- Car trim lies on a contoured support, with one edge overhanging. This block stands under the overhang and catches that edge if it is pressed down during loading.
- Datum: a single M6 thread in a flat aluminium carrier, 12 mm thick.
- The trim's underside is at least 45 mm above the carrier here; leave 10 mm free in normal use.
- The support's side and a passing sewing post limit the block to 12 mm from the thread's axis, measured across the edge. Along the edge, the carrier offers 20 mm each way.
- A hand may push down with 300 N.
- No sharp corners near the covering.
- Four per machine, 120 a year.

With 45 mm under the trim and 10 mm to stay free, the block may be 35 mm high; I make it 34 mm. Its base is 20 × 36 mm, the long side along the edge, so it stays within 12 mm across it and catches the trim over a useful length.

Strength hardly matters. Even 300 N on the top's flat, about 376 mm², gives only 0.8 MPa. Aluminium 6061-T6 is light on the turning table, mills quickly from bar and, once anodised, doesn't rub off on the covering. The upright corners have a 4 mm radius. Plain milling would leave the top's outer edge and the counterbore's mouth as sharp right angles, just where the trim lands, and the brief allows none there. So the outer edge has a 2 mm radius and the mouth a 1 mm one, both milled from above; at the narrowest, 1.5 mm of flat stays between them.

One M6 screw holds it. The head sits in a counterbore 11 mm wide and 10 mm deep, so nothing stands above the top to mark the trim. That leaves 24 mm under the head, and a 35 mm screw then reaches 11 mm into the carrier without coming out below. Two set-ups finish the block: outline, bore and radii from above, then the underside.

The part in CadQuery (millimetres):

```python
"""Nest clip."""

import cadquery as cq

CLEAR = {3: 3.4, 4: 4.5, 5: 5.5, 6: 6.6, 8: 9, 10: 11, 12: 13.5, 16: 17.5, 20: 22}
SPOT = {3: 6.5, 4: 8, 5: 10, 6: 11, 8: 15, 10: 18, 12: 20, 16: 26, 20: 34}

high = 34
seat = 24
edge = 2  # radius
mouth = 1  # radius

clip = (
    cq.Workplane("XY")
    .rect(20, 36)
    .extrude(high)
    .edges("|Z")
    .fillet(4)
    .faces(">Z")
    .edges()
    .fillet(edge)
)

# Screw hole with a flat seat for the head
clip = (
    clip.faces(">Z")
    .workplane(origin=(0, 0, high))
    .cboreHole(CLEAR[6], SPOT[6], high - seat)
)
clip = clip.faces(">Z").edges(cq.selectors.RadiusNthSelector(-1)).fillet(mouth)

result = clip
```
